Behind each pole of a lid-operated switch, 125 A must pass from a pair of contact leaves into a 35 mm² lead. Please design the conductor that joins them and carries the leaves. There are four poles a box, so 16,000 a year.

Datum: the midpoint between the two rivets that hold the leaves; y runs toward the lead, z toward the trunking. The rivets are 3 mm, at y ±4.7. A leaf with a root 18 mm long and 14 mm high lies on each side, and the roots must be 4 mm apart. The leaves' fingers and a switch blade fill y ±9 from z -7 down to -49.

The part drops from above into an insulating chamber, y -13.7 to 24. The front wall, 1.6 mm thick, has a 4.5 mm slot with its floor at z -0.2. The rear wall, 2 mm thick, has a 4.4 mm slot with its floor at z -33. The lead is welded on at y 22, z -15, and leaves rearward. Opening the switch pulls down with about 8 N.

This is a conductor with no spring duty, so it is plain ETP copper, blanked flat from 4 mm strip and silver plated. The thickness sets the leaves' spacing directly, and there is no bend to hold to size.

The root is 14 mm high, like the leaves, with two 3.2 mm rivet holes. From its rear end an arm runs down to the weld. The narrowest place on that path is 11.8 mm wide: 11.8 x 4 = 47 mm², or 2.6 A/mm² at 125 A. The arm begins at y 10, 1 mm clear of the fingers and the blade.

An ear at the front rests in one wall's slot, and a toe at the foot of the arm rests in the other. With supports 40 mm apart the bar cannot tip when the blade pulls at it. Near the toe the arm narrows to 8 mm, which is enough because the current has already left into the lead. Corners are rounded 1.4 mm.

The model, in FreeCAD:

```python
"""Load bar."""

import FreeCAD as App
import Part
from FreeCAD import Vector

LOAD_Y = 140
BAR_T = 4
ROOT = 14
ROOT_H = -7.2
CONTACT_HOLE = 3.2
CONTACT_RIVET_Y = 4.7
TOE_H = -40
CELLS = [(58, 67.7), (69.3, 110.7), (112.3, 124.7), (126.3, 164)]


def flat_bar(outline, t, holes=()):
    points = [Vector(-t / 2, y, z) for y, z in outline]
    blank = Part.Face(Part.makePolygon(points + points[:1]))
    bar = blank.extrude(Vector(t, 0, 0))
    corners = [e for e in bar.Edges if e.BoundBox.XLength > t / 2]
    bar = bar.makeFillet(1.4, corners)
    for y, z, d in holes:
        bar = bar.cut(Part.makeCylinder(d / 2, t + 2, Vector(-t / 2 - 1, y, z), Vector(1, 0, 0)))
    return bar


ear, back, top, toe = CELLS[3][0] - LOAD_Y + 0.7, CELLS[3][1] - LOAD_Y - 1, ROOT / 2, TOE_H - ROOT_H

result = flat_bar([(ear - 4, top), (ear - 4, 0), (ear, 0), (ear, -top), (10, -top), (10, toe + 12), (15, toe + 6), (15, toe - 4), (back, toe - 4),
                 (back, toe), (back + 4, toe), (back + 4, toe + 9), (back, toe + 9), (back, -5), (13, top)], BAR_T,
                [(y, 0, CONTACT_HOLE) for y in (-CONTACT_RIVET_Y, CONTACT_RIVET_Y)])
Part.show(result)
```
